We need the plain bearing for a press crankshaft, one at each side, 120 a year. Distances are along the crank axis from the middle of the press.

The iron housing has an 82 mm bore from 100 to 217 mm. The ground journal is 69.92 mm in diameter. It meets the crank web at 95 mm with a 4 mm fillet, and the bearing also has to locate the web sideways.

Each bearing takes half the press force: 125 kN at every blow, 180 kN if a tool is set wrongly. The crank bends under it, so the load gathers at the web end. Speed is 65 rpm.

Grease comes by hand once a shift, through a hollow 8 mm pin in the housing. The pin points at the axis from the operator's side at 175 mm, and ends 37 mm from the axis. The hall is dusty.

Slow turning, heavy blows and hand greasing suit tin bronze, CuSn12. I turn the bush from spun-cast tube, with seat and bore in one chucking so that they run true.

The outside is 82.08 mm, a press fit of 0.08 mm. The bore is made 70.07 mm and closes by about 0.07 mm when pressed in, which leaves 0.08 mm of running play. A 94 mm flange stands 0.2 mm from the web and locates the crank.

The mouth has a 4 mm chamfer to clear the journal's fillet. Behind it the bore is eased by 0.05 mm on the radius, running out over 25 mm, so that the bending crank doesn't bear on the edge.

Two grease rings lie at 150 and 175 mm, away from the loaded end, joined by a spiral groove. Without the rings' width, the mean pressure at worst is 180,000 / (70 x 97) = 27 N/mm². An 8.2 mm hole takes the hollow pin, which feeds the outer ring and stops the bush from turning.

CAD program (CadQuery, mm):

```python
"""Main bush. z is measured from the middle plane; a hollow pin keeps it from turning and passes the grease"""

import cadquery as cq

JOURNAL_D = 70
CRANK_BLEND = 4
WEB_Y = 95
BOSS_Y = 100
HOUSING_Y = 217
MAIN_BUSH_D = 82
MAIN_BUSH_FLANGE = 94
PRESS = 0.08
CLOSE_IN = 0.07  # a bush is bored so much over size, which it loses as it is pressed in
END_FLOAT = 0.2
BUSH_EDGE = CRANK_BLEND
GREASE_RING = (10, 1.5)
BUSH_PIN = (8, 36)
MAIN_RINGS, SPIRAL_W = (150, 175), 4  # beyond the loaded end of the bush; a spiral groove leads from the fed ring to the other
MAIN_EASE = (0.05, 25)

MAIN_GREASE_Y = MAIN_RINGS[1]


def eased_mouth(bore, z, ease):
    """From a bush's face toward +z: the chamfer that clears the crank's blend, and the taper behind it."""
    return [(bore / 2 + BUSH_EDGE, z), (bore / 2 + ease[0], z + BUSH_EDGE), (bore / 2, z + BUSH_EDGE + ease[1])]


MAIN_BUSH_R, MAIN_BUSH_BORE, THRUST_Y = (MAIN_BUSH_D + PRESS) / 2, JOURNAL_D + CLOSE_IN, WEB_Y + END_FLOAT
MAIN_BUSH_OUTSIDE = [
    (MAIN_BUSH_FLANGE / 2, THRUST_Y),
    (MAIN_BUSH_FLANGE / 2, BOSS_Y),
    (MAIN_BUSH_R, BOSS_Y),
    (MAIN_BUSH_R, HOUSING_Y - 3),
    (MAIN_BUSH_R - 1, HOUSING_Y),
]
MAIN_BUSH_MOUTH = eased_mouth(MAIN_BUSH_BORE, THRUST_Y, MAIN_EASE)
MAIN_BUSH_INSIDE = [*MAIN_BUSH_MOUTH, (MAIN_BUSH_BORE / 2, HOUSING_Y - 0.5), (MAIN_BUSH_BORE / 2 + 0.5, HOUSING_Y)]

r, lead = JOURNAL_D / 2, MAIN_RINGS[1] - MAIN_RINGS[0]
spiral = cq.Wire.makeHelix(lead, lead, r, center=cq.Vector(0, 0, MAIN_RINGS[0]))
groove = (
    cq.Workplane("XZ", origin=(r, 0, MAIN_RINGS[0]))
    .rect(2 * GREASE_RING[1] - 1, SPIRAL_W)
    .sweep(cq.Workplane(obj=spiral), isFrenet=True)
)
feed = (
    cq.Workplane("YZ", origin=(-MAIN_BUSH_R, 0, MAIN_GREASE_Y))
    .circle((BUSH_PIN[0] + 0.2) / 2)
    .extrude((MAIN_BUSH_D - JOURNAL_D) / 2)
)

part = (
    cq.Workplane("XZ")
    .polyline(MAIN_BUSH_OUTSIDE + MAIN_BUSH_INSIDE[::-1])
    .close()
    .revolve(360, (0, 0), (0, 1))
)
for z in MAIN_RINGS:
    part = part.cut(cq.Workplane("XY", origin=(0, 0, z)).cylinder(GREASE_RING[0], r + GREASE_RING[1]))

result = part.cut(groove).cut(feed)
```
